This part fixes a paint-spray head to the end of a sliding 20 mm shaft, whose axis is the datum; the shaft ends flush with the part's outer face and has a 5.1 mm cross hole, fore and aft, 10 mm from that end. A 12 mm pivot pin, with an M6 thread in its end, starts 61 mm ahead at the same height and reaches outward, where a snagged guide disc pulls with up to 305 N at 169 mm from the face. A sheet frame lies on the outer face, with screws at (-16, 27), (24, 27) and (-10, 47) mm forward and up, and an M6 stop screw sits 36 mm from the pin, 8 degrees below straight ahead. Nothing may hang lower than 50 mm below the datum. Paint and water are everywhere; 200 a year.

Shaft and pin must stay parallel, so both bores are milled in one set-up in a single 20 mm thick block of 6061.

The pin's seat is 14 mm deep. The snag gives 51.5 N m at the face and 305 x (169 + 7) = 53,700 N mm about the seat's middle, and the pressure at the seat's mouth is 6 x 53,700 / (12 x 14²) + 305 / (12 x 14) = 139 MPa, about half the yield of 6061. The remaining 6 mm is a floor with a 6.6 mm hole, through which an M6 screw draws the pin home.

The shaft's bore is 20.04 mm. A screw from the rear edge passes the cross hole into an M5 thread beyond, so the head can neither slide off nor turn. Three blind M5 threads take the frame, and one M6 takes the stop.

The outline is 130 x 84 mm, tall over the frame's screws and only about 42 mm high at its front end. It reaches 24 mm below the shaft.

The part in CadQuery (millimetres):

```python
"""Head block. x points forward, y inward (to the left) from the outer face, z up; the shaft's axis is at x = 308, z = 100."""

import math
import cadquery as cq

ARM_X = 308
ARM_Z = 100
SHAFT_D = 20
BLOCK_W = 20
PIVOT_X = 369
PIVOT_D = 12
STOP_ARM = 36
STOP_ANGLE = -8
PIN_IN = 14
FRAME_SCREWS = [(292, 127), (332, 127), (298, 147)]


def polar(r, angle, about=(0, 0)):
    return about[0] + r * math.cos(math.radians(angle)), about[1] + r * math.sin(math.radians(angle))


def tapped(workplane, points, d, thread, drilled):
    """Blind tapped holes: the thread, and the core hole with its point beyond it."""
    core = (d - PITCH[d]) / 2
    tool = (
        cq.Workplane("XZ")
        .polyline([(0, 0), (d / 2, 0), (d / 2, -thread), (core, -thread), (core, -drilled), (0, -drilled - 0.6 * core)])
        .close()
        .revolve(360, (0, 0), (0, 1))
        .val()
    )
    return workplane.pushPoints(points).eachpoint(lambda loc: tool.moved(loc), True)


PITCH = {3: 0.5, 4: 0.7, 5: 0.8, 6: 1, 8: 1.25, 10: 1.5}
HEAD_BLOCK = [(283, 76), (413, 76), (413, 118), (383, 121), (350, 160), (283, 160)]
LIFT_STOP = polar(STOP_ARM, STOP_ANGLE, (PIVOT_X, ARM_Z))

block = (
    cq.Workplane("XZ")
    .polyline(HEAD_BLOCK)
    .close()
    .extrude(-BLOCK_W)
    .edges("|Y")
    .filter(lambda e: e.Center().x > 360)
    .fillet(10)
    .edges("|Y")
    .filter(lambda e: e.Center().x < 360)
    .fillet(6)
)

# shaft and pivot
block = (
    block.cut(cq.Workplane("XZ").moveTo(ARM_X, ARM_Z).circle((SHAFT_D + 0.04) / 2).extrude(-BLOCK_W))
    .cut(cq.Workplane("XZ").moveTo(PIVOT_X, ARM_Z).circle(6.6 / 2).extrude(-BLOCK_W))
    .cut(cq.Workplane("XZ").moveTo(PIVOT_X, ARM_Z).circle(PIVOT_D / 2).extrude(-PIN_IN))
)

# frame screws and lift stop, from the outer face
block = block.cut(tapped(cq.Workplane("XZ"), FRAME_SCREWS, 5, 11, 14))
block = block.cut(tapped(cq.Workplane("XZ"), [LIFT_STOP], 6, 13, 16))

# clamping screw across the shaft
across = cq.Plane(origin=(ARM_X, BLOCK_W / 2, ARM_Z), xDir=(0, 1, 0), normal=(-1, 0, 0))
block = block.cut(cq.Workplane(across).circle(5.1 / 2).extrude(ARM_X - 283))
block = block.cut(tapped(cq.Workplane(across), [(0, 0)], 5, 23, 26))

result = block
```
